Under the circuit board of a small flying toy, an infrared emitter and a receiver look down side by side to measure height. This piece keeps the emitter's light from leaking sideways into the receiver.

Count z downward from the board's lower face. The emitter is a 3 mm lamp with a flange 3.8 mm across and 1 mm thick. The flange's base must be held at z 3.2; the dome's tip is then at 8.4. Two leads, 0.5 mm square and 2 mm apart, run from base to board. The receiver and its spacer are 4.8 mm across, 5.1 mm away between centres. The toy's skin lies from z 8.2 to 9.1 and has a 4.9 mm hole for the emitter.

An assembler pushes the piece on by hand, and it must stay on through 2 m falls. We need 60,000 a year.

Light escapes from the lamp's base and flange as well as its dome, so the shield is a closed sleeve from the board to the skin. Black TPE is opaque and stretches, and it moulds on a single core pin.

The bore toward the skin is 2.8 mm, so it grips the 3 mm lamp without glue. Toward the board, a chamber 3.9 to 4.0 mm wide takes flange and leads. The step between them lies at z 4.2: with the sleeve's foot on the board and the flange against the step, the base sits at 3.2 mm without a gauge.

The foot is 5.2 mm across, which leaves 0.1 mm to the receiver. The snout narrows to 4.6 mm for the 4.9 mm hole and ends at z 8.8, 0.4 mm past the dome and still within the skin.

CAD program (CadQuery, mm):

```python
"""Long light shield."""

import cadquery as cq

SHIELD_D = 4.6
SHIELD_FOOT_D = 5
CRUSH = 0.1
SLIP = 0.05
EMITTER_RISE = {1: 1.2, -1: 3.2}  # side -1 is this emitter, whose leads run straight; side 1 is another, with bent leads
FLANGE_D = 3.8


def shield_long(side):
    """The length from the board to 0.4 mm past the lamp's dome."""
    return EMITTER_RISE[side] + 5.6


side = -1

bore, room, foot, rim = 1.5 - CRUSH, FLANGE_D / 2 + SLIP, SHIELD_FOOT_D / 2, SHIELD_D / 2  # the bore is stretched over the lamp
step, long = EMITTER_RISE[side] + 1, shield_long(side)

outside = [(foot + 0.1, 0), (foot, step + 0.4), (rim, step + 0.8), (rim - 0.04, long - 0.3), (rim - 0.3, long)]
inside = [(bore, long), (bore, step + 0.3), (bore + 0.3, step), (room, step), (room + 0.05, 0)]

result = (
    cq.Workplane("XZ")
    .polyline(outside + inside)
    .close()
    .revolve(360, (0, 0), (0, 1))
)
```
